The tool lift of a wall-climbing robot needs a toothed bar for its pinion to climb.

- Pinion: module 1, 14 teeth, 20°, 8 mm wide, hardened. Its axis runs 16 mm from the bar's seat.
- Seat: the floor of a channel, 8.2 mm wide and 4.5 mm deep, in an aluminium rail.
- Datum: the middle one of three M3 screws, which come up through the floor at −45, 0 and 45 mm. They reach about 4.5 mm in.
- The pinion's axis travels from −37.4 to +49.6 mm. The channel runs from −94.4 to +59.6 mm, with corners of 3.2 mm radius.
- Load: up to 1,000 N along the teeth, if one side carries everything.

It gets salt spray, and grease now and then. 12 a year.

A module of 1 leaves small teeth for 1,000 N. At 8 mm width and a form factor of about 0.485, the root sees 1,000/(8 × 1 × 0.485) = 258 MPa. That asks for alloy steel, and a hardened pinion asks for hard teeth too. So I take 42CrMo4 bright flat bar, 8 mm wide, cut the teeth, harden them and plate the bar against salt. Plating leaves hydrogen in hard steel, which can crack the teeth later under load. So the bar is baked within four hours of plating, below the temperature at which the teeth were tempered.

The pitch line must lie 16 − 7 = 9 mm above the seat, so the bar is 10 mm high. The M3 threads come in from the back, which stays soft. Their drill ends 6.4 mm deep, 1.35 mm short of the tooth roots.

The length is 112 mm. At the top, 6.4 mm of teeth remain beyond the pinion's last position, about two pitches, and the end stays 3.6 mm short of the channel's, clear of its rounded corners.

The model, in CadQuery:

```python
"""Rack. Module 1, 20 degrees; the back on z = 0."""

import math
import cadquery as cq

MODULE = 1
BACKLASH = 0.1
GEAR_W = 8
RACK_L, RACK_H, RACK_TEETH, RACK_SCREWS = 112, 10, 35, (-45, 0, 45)


def bore(d, depth):
    return cq.Workplane("XY").pushPoints([(x, 0) for x in RACK_SCREWS]).circle(d / 2).extrude(depth)


pitch, slant = math.pi * MODULE, math.tan(math.radians(20))
half = lambda rise: (pitch / 2 + BACKLASH) / 2 + rise * slant

corners = [
    (s * half(rise), rise)
    for s, rise in ((-1, -1.25 * MODULE), (1, -1.25 * MODULE), (1, 1.2 * MODULE), (-1, 1.2 * MODULE))
]
gaps = cq.Sketch().rarray(pitch, 1, RACK_TEETH, 1).polygon(corners + corners[:1])

rack = cq.Workplane("XY").box(RACK_L, GEAR_W, RACK_H, centered=(True, True, False))
rack = rack.cut(
    cq.Workplane("XZ", origin=(0, 0, RACK_H - MODULE)).placeSketch(gaps).extrude(GEAR_W, both=True)
)
rack = rack.cut(bore(3, 5.5)).cut(bore(2.5, 6.4))

result = rack
```
